One half of an extra float layer over an underwater vehicle's bow, to carry the weight of two arms.

- Datum: centre line (x) and the deck's front edge (y, aft).
- Each half: at least 75 kg of net lift in sea water at 250 m. The halves meet on the centre line, on a flat float layer.
- Frame to clear: sides at x = 660; a cross tube ahead, ending at y = 80; another behind, starting at y = 1,185.
- An upright thruster, 325 mm across, blows through at (400, 952).
- An M16 rod at (590, 660) ties the layer down.
- On the layer below, a nut on a 100 mm washer stands at (600, 450). Bolt ends reach in from the side to x = 637 at y = 427.
- Four halves a year, for port and starboard.

Lift is volume times the difference in density. Subsea PVC foam of 250 kg/m³, rated for 300 m, gives 0.775 kg a litre, so 75 kg needs 97 litres.

The slab runs from y = 130 to 1,180 and out to x = 657, and is 190 mm thick. After its cut-outs about 110 litres are left: 85 kg of lift.

- A 344 mm well lets the thruster's jet through, with almost 10 mm to spare all round.
- A 20 mm hole passes the tie rod.
- One bay in the side, 140 mm long, clears both the nut with its washer and the bolt ends.
- The outer corners have a 60 mm radius, since foam chips at sharp ones.

Every cut goes straight through. The same slab, turned over, therefore fits the other side, and one routing job makes all four. The cutter works half the depth from each face. The slab is bonded down, then coated with polyurea.

CAD program (CadQuery, mm):

```python
"""Float crown."""

import cadquery as cq

HALF = 735
POST = 75
INNER = HALF - POST
REAR_POST_Y = 2325
CHANNEL = 50
MID_CROSS_Y = (1130, 1475)
FLOAT_HALF = INNER - 3
SLAB = 190
WELL = 344
TIE_RODS = ((600, 450), (400, 1512), (606, 2080))
CROWN_SLAB, CROWN_ROD = (130, 1180), (590, 660)  # a third layer over the bow carries the arms: its ends, and its tie rod
EAR = (140, 178)
LIFTERS = ((-400, MID_CROSS_Y[0] - EAR[1]), (400, MID_CROSS_Y[0] - EAR[1]), (0, REAR_POST_Y - CHANNEL - EAR[1]))


(front, back), (x, y) = CROWN_SLAB, TIE_RODS[0]
notch = (
    cq.Workplane("XY")
    .moveTo(x - 60, y - 70)
    .rect(HALF - (x - 60), 140, centered=False)
    .extrude(SLAB)
    .edges("|Z")
    .fillet(30)
)
holes = (
    cq.Workplane("XY")
    .moveTo(*LIFTERS[1])
    .circle(WELL / 2)
    .moveTo(*CROWN_ROD)
    .circle(20 / 2)
    .extrude(SLAB)
)
crown = (
    cq.Workplane("XY")
    .moveTo(0, front)
    .rect(FLOAT_HALF, back - front, centered=False)
    .extrude(SLAB)
    .edges("|Z and >X")
    .fillet(60)
    .cut(notch)
    .cut(holes)
)

result = crown
```
